Design the upright plate for a driverless forklift's electrics; 40 a year, dry inside. y is from the centreline, z from the ground.

It screws to the front edges of two 19 mm walls centred on y = ±279.5, M8 threads at z = 600, 870 and 1140. Steel ballast slabs lie against the walls' outer faces and run on at least 82 past those edges, on both sides of the plate.

Units on the front, as width × height at (y, z), with M6 screws 9 in from each corner:
- controllers 170 × 150 (−165, 655) and (20, 655); 130 × 150 (190, 655)
- converter 170 × 90 (160, 824); computer 220 × 120 (−135, 1095)
- with two screws on the mid-line: contactor 110 × 60 (−190, 820), fuses 170 × 44 (−25, 820)

Also a rail, M5 at y = −220, 20, 220, z = 945, and a board at (130, 1095) on M3 posts, (±103, ±43) and (0, 43) from its centre.

Behind the first two controllers, which shed 320 W, sits a heat sink with M5 threads at y = −259, −72.5, 115, z = 600 and 710. Cables must pass through between the rows.

Everything screws on from the front, and the back is out of reach once the plate is in. So the plate itself holds the threads. S235 steel 6.35 thick gives M6 one diameter of thread. It is laser-cut, drilled, tapped and zinc plated, which keeps bare metal under the units.

Heat has to cross the plate to the sink. Through two footprints of 170 × 150 mm, 320 W loses 320 × 0.00635 / (50 × 0.051) = 0.8 K in steel. Aluminium would save less than one degree and give weaker threads.

The plate is 575 wide and runs from z = 560 to 1170, round all the units. Its six 9 mm holes lie on the walls' middles.

A plate flush with the walls' outer faces, 578 wide, leaves no gap to the ballast: cut or set a few tenths out, it jams, or holds a slab off its wall. The width of 575 gives 1.5 of play on each side and leaves 3.5 of steel beside the 9 mm holes.

Four windows with rounded corners let the cables through between the rows. The largest are 320 × 26 above the controllers and 460 × 20 above the rail. The heat sink's screws pass through plain 5.5 holes.

CAD program (build123d, mm):

```python
"""Electrical plate, drawn flat: x is the truck's y, and y is the height above the ground. The back lies on z = 0, against the walls, and the front faces +z."""

from build123d import *

T6 = 6.35
T19 = 19.05
CLEAR = {3: 3.4, 4: 4.5, 5: 5.5, 6: 6.6, 8: 9, 10: 11, 12: 13.5, 16: 17.5, 20: 22, 22: 22.5}  # clearance holes
SIDES = (-1, 1)  # right, left
wall_y = 270
plate_width = 575  # leaves 1.5 of play to the ballast slabs on each side
plate_screws = [(s * (wall_y + T19 / 2), z) for z in (600, 870, 1140) for s in SIDES]
GEAR = {"Traction controller": (-165, 655, 170, 150, 72, 6), "Pump controller": (20, 655, 170, 150, 72, 6), "Steering controller": (190, 655, 130, 150, 55, 6),
        "Main contactor": (-190, 820, 110, 60, 75, 6), "Main fuse": (-25, 820, 170, 44, 40, 6), "Converter": (160, 824, 170, 90, 50, 6),
        "Computer": (-135, 1095, 220, 120, 55, 6)}
rail_z = 945
rail_screws = (-220, 20, 220)
interface_at = (130, 1095)
interface_posts = [(a * 103, b * 43) for a in (-1, 1) for b in SIDES] + [(0, 43)]
sink_z = 655
sink_screws = [(y, sink_z + a * 55) for y in (-259, -72.5, 115) for a in SIDES]
plate_ways = [(-45, 762, 320, 26), (205, 752, 90, 22), (-20, 880, 120, 24), (0, 1018, 460, 20)]
CUT = Mode.SUBTRACT


def outline(*corners):
    """A sketch through corners (x, y), or (x, y, radius) where they are round."""
    if sum(a[0] * b[1] - b[0] * a[1] for a, b in zip(corners, corners[1:] + corners[:1])) < 0:
        corners = corners[::-1]
    with BuildSketch() as sketch:
        Polygon(*[c[:2] for c in corners], align=None)
        for c in corners:
            if len(c) > 2 and c[2]:
                fillet(sketch.vertices().sort_by_distance((*c[:2], 0))[0], c[2])
    return sketch.sketch


def rectangle(x0, x1, y0, y1, r=0):
    return outline((x0, y0, r), (x1, y0, r), (x1, y1, r), (x0, y1, r))


def about(centre, points):
    return [(centre[0] + x, centre[1] + y) for x, y in points]


def pad(sketch, z0, z1, on=Plane.XY, mode=Mode.ADD):
    """Extrudes a sketch from z0 to z1 above a plane."""
    extrude(on.offset(z0) * sketch, z1 - z0, dir=on.z_dir, mode=mode)


def block(length, width, z0, z1, r=0, at=((0, 0),), on=Plane.XY, mode=Mode.ADD):
    for x, y in at:
        pad(rectangle(x - length / 2, x + length / 2, y - width / 2, y + width / 2, r), z0, z1, on, mode)


def boss(d, z0, z1, at=((0, 0),), on=Plane.XY, mode=Mode.ADD):
    with Locations(*[on.location * Pos(x, y, (z0 + z1) / 2) for x, y in at]):
        Cylinder(d / 2, abs(z1 - z0), mode=mode)


def holes(d, at=((0, 0),), z0=-200, z1=200, on=Plane.XY):
    boss(d, z0, z1, at, on, CUT)


def windows(*sizes, r=12):
    for x, y, width, height in sizes:
        block(width, height, -200, 200, r, [(x, y)], mode=CUT)


def gear_screws(name):
    _, _, width, height, _, _ = GEAR[name]
    return [(a * (width / 2 - 9), b * (height / 2 - 9)) for a in SIDES for b in (SIDES if height > 80 else (0,))]


with BuildPart() as p:
    pad(rectangle(-plate_width / 2, plate_width / 2, 560, 1170, 8), 0, T6)
    holes(CLEAR[8], plate_screws)
    for name, (y, z, _, _, _, screw) in GEAR.items():
        holes(screw, about((y, z), gear_screws(name)))
    holes(5, [(y, rail_z) for y in rail_screws])
    holes(3, about(interface_at, interface_posts))
    holes(CLEAR[5], sink_screws)
    windows(*plate_ways, r=9)

result = p.part
```
